Floor of a bench heater's housing. Datum: bench plane under the middle, y back, z up.

- Housing mouth at z 4: 105 mm wide inside at y −60, narrowing to 102.6 at the rear, bowed ends at y −74.5 and 75.5, front corners cut off from (±52,−60) to (±45,−70).
- Held to four M3 threads at (±47,−52) and (±46,69), whose faces lie at z 9.5.
- Carries a 32×32 power board, underside z 9.4, with screws at (±12,46) and (±12,70). A plug pushes its socket forward with 15 N.
- Closes two notches in the rear wall: 19.6 wide at x 31.5, up to a switch at z 11.15, wall face y 79; and 10.4 wide at x 0, up to a socket at z 11, wall face y 78.
- Stands on four rubber feet, 3 high.
- Lets in cooling air through at least 1,400 mm².
- Room temperature, ethanol wipes, 3,000 a year.

Nothing hot touches this floor, so flame-retardant ABS does, moulded in a plain two-plate tool. The floor is 2 mm thick with ribs 3 mm high, and clears the housing by 0.3 mm all round.

Four cups rise to the threads at z 9.5. Their 6 mm counterbores sink the screw heads above the underside and leave 2 mm of plastic under each head.

The power board stands on four posts 4.4 mm high. The plug's 15 N bends each by 15 / 4 x 4.4 = 16.5 N mm, about 1.2 MPa at the foot. The pilots run on into the floor but stop 1 mm short of the underside, so they stay closed.

Two tongues fill the rear notches up to 0.25 mm under the switch and 0.2 mm under the socket. The switch is thus trapped without a fastener of its own. Twenty-two slots of 30 x 2.5 mm give about 1,620 mm² for air.

The part in build123d (millimetres):

```python
"""Base."""

import math
from functools import cache
from build123d import *

WIDTH, FRONT, REAR, RIM, DECK = 110, -77, 78, 4, 90
WIDEST_Y, NARROWING = -60, 0.5  # the sides close in toward the rear
WALL = 2.5
NOSE_W, NOSE_R, FRONT_R, REAR_R, CORNER_R, BLEND_R, EDGE_R = 95, 8, 280, 600, 5, 30, 2
DRAFT, SIDE_DRAFT, FRONT_DRAFT, REAR_DRAFT = 1, 2, 3.5, 0.75
SWEEP_Y, SWEEP_Z, SWEEP_R, SWEEP_SLOPE = 73, -70, 153.5, 50  # the shoulders are a cone about this axis
SWITCH_X, SWITCH_Z, SWITCH_W, SWITCH_H, PAD_Y = 31.5, 17.5, 19, 12.7, 79  # KCD1 rocker, cut-out 19.2 x 13.2
JACK_W = 9
JACK_Y = 77.7
SLOPE = 36
PANEL = Plane(Pos(0, -32.5, 70.5) * Rot(SLOPE, 0, 0))
TOP = 102
PLAY = 0.3
BLOCK_H = 34
PLATE_H = 10
STANDOFF_H = 12
SHEET = 1.5
PLATE_Z = TOP - BLOCK_H - PLATE_H
BOSS_Z = PLATE_Z - STANDOFF_H
CARRIER_Z = BOSS_Z - SHEET
M3_CLEAR = 3.4
PILOT = 1.8
POST_D = 5
FRONT_BOSSES, MID_BOSSES, REAR_BOSSES = ([(-x, y), (x, y)] for x, y in ((47, -52), (38, 0), (46, 69)))
BASE_Z, BASE_T, PILLAR_L, HEAD_ROOM, CUP_D = 3, 2, 35, 6, 8.5
SEAT_Z = CARRIER_Z - PILLAR_L
PCB = 1.6
INLET_Z = 9.4
INLET_HOLES = [(x, y) for x in (-12, 12) for y in (46, 70)]
UP = (Align.CENTER, Align.CENTER, Align.MIN)
sin, cos, tan = (lambda a, f=f: f(math.radians(a)) for f in (math.sin, math.cos, math.tan))


def plan(width, side_draft, inset, rear=REAR, narrowing=0):
    """Flat sides between a bowed front and a bowed rear, each with its own draft."""
    with BuildPart() as p:
        with BuildSketch(Plane.XY.offset(RIM)):
            Trapezoid(width - 2 * inset + 2 * (WIDEST_Y + 100) * tan(narrowing), 200, 90 - narrowing)
        extrude(amount=DECK - RIM - inset, taper=side_draft)
        for y, r, lean in ((FRONT + FRONT_R, FRONT_R, FRONT_DRAFT), (rear - REAR_R, REAR_R, REAR_DRAFT)):
            with Locations((0, y, RIM - 1)):
                Cone(r - inset + tan(lean), r - inset - 99 * tan(lean), 100, align=UP, mode=Mode.INTERSECT)
    return p.part


@cache
def body(inset=0):
    """The sloped nose and the two swept shoulders; with an inset, the room inside them."""
    upright = lambda p: p.edges().filter_by(lambda e: e.bounding_box().size.Z > 20 and e.bounding_box().size.Y < 10).sort_by(Axis.Y)
    with BuildPart() as nose:
        add(plan(NOSE_W, DRAFT, inset, rear=60))
        split(bisect_by=PANEL.offset(-inset), keep=Keep.BOTTOM)
        fillet(upright(nose)[:2], NOSE_R - inset)
        fillet(nose.edges().group_by(Axis.Z)[-1].sort_by(Axis.Y)[0], BLEND_R - inset)
        if not inset:
            tops = nose.faces().filter_by(lambda f: f.normal_at().Z > 0.5)
            fillet([e for e in tops.edges() if tops.edges().count(e) == 1 and e.center().Y < 50], EDGE_R)
    with BuildPart() as p:
        add(plan(WIDTH, SIDE_DRAFT, inset, narrowing=NARROWING))
        fillet(upright(p)[-2:], CORNER_R - inset)
        if not inset:
            fillet(p.edges().group_by(Axis.Z)[-1].filter_by(lambda e: e.center().Y > -50), 0.5)
        reach = lambda x: SWEEP_R + (WIDTH / 2 - abs(x)) * tan(SWEEP_SLOPE) - inset / cos(SWEEP_SLOPE)
        with BuildSketch(Plane((0, SWEEP_Y, SWEEP_Z))):
            Polygon((-60, 0), (60, 0), *((x, reach(x)) for x in (60, 45 - inset, inset - 45, -60)), align=None)
        revolve(axis=Axis((0, SWEEP_Y, SWEEP_Z), (1, 0, 0)), mode=Mode.INTERSECT)
        add(nose.part)
    return p.part


def head_rooms():
    """Counterbores with a flat floor for the base's pan head screws."""
    with BuildPart() as p, Locations(*((x, y, BASE_Z) for x, y in FRONT_BOSSES + REAR_BOSSES)):
        Cone(HEAD_ROOM / 2 + 0.08, HEAD_ROOM / 2, SEAT_Z - BASE_T - BASE_Z, align=UP)
        Cylinder(M3_CLEAR / 2, SEAT_Z - BASE_Z, align=UP)
    return p.part


floor = BASE_Z + BASE_T
with BuildPart() as p:
    extrude(section(body(WALL + PLAY), Plane.XY.offset(floor + 0.5), mode=Mode.PRIVATE).moved(Pos(Z=-0.5)), BASE_T, (0, 0, -1))
    for x, w, y, top in ((SWITCH_X, SWITCH_W, PAD_Y - 0.2, SWITCH_Z - SWITCH_H / 2 - 0.25), (0, JACK_W + 0.7, JACK_Y, INLET_Z + PCB - 0.2)):
        with BuildSketch(Plane.YZ.offset(x)), Locations((y, 0)):  # tongues that shut the rear notches
            Polygon((-8, BASE_Z), (-2, BASE_Z), (-0.1, RIM), (-0.2, top), (-2.7, top), (-2.8, floor), (-8, floor), align=None)
        extrude(amount=w / 2 - 0.1, both=True)
    with BuildSketch(Plane.XY.offset(floor)):  # ribs
        with Locations((0, -46), (0, 36)):
            Rectangle(96, 1.2)
        with Locations((-42, -5), (42, -5)):
            Rectangle(1.2, 82)
    extrude(amount=3)
    with Locations(*((x, y, floor) for x, y in FRONT_BOSSES + REAR_BOSSES)):  # cups
        Cone(CUP_D / 2 + 0.08, CUP_D / 2, SEAT_Z - floor, align=UP)
    add(head_rooms(), mode=Mode.SUBTRACT)
    with Locations(*((x, y, floor) for x, y in INLET_HOLES)):  # posts
        Cone(POST_D / 2 + 0.1, POST_D / 2, INLET_Z - floor, align=UP)
    with Locations(*((x, y, BASE_Z + 1) for x, y in INLET_HOLES)):
        Cylinder(PILOT / 2, 10, align=UP, mode=Mode.SUBTRACT)
    with BuildSketch(), Locations((0, -5)), GridLocations(7, 37, 11, 2):  # air slots
        SlotOverall(30, 2.5, rotation=90)
    extrude(amount=floor, mode=Mode.SUBTRACT)

result = p.part
```
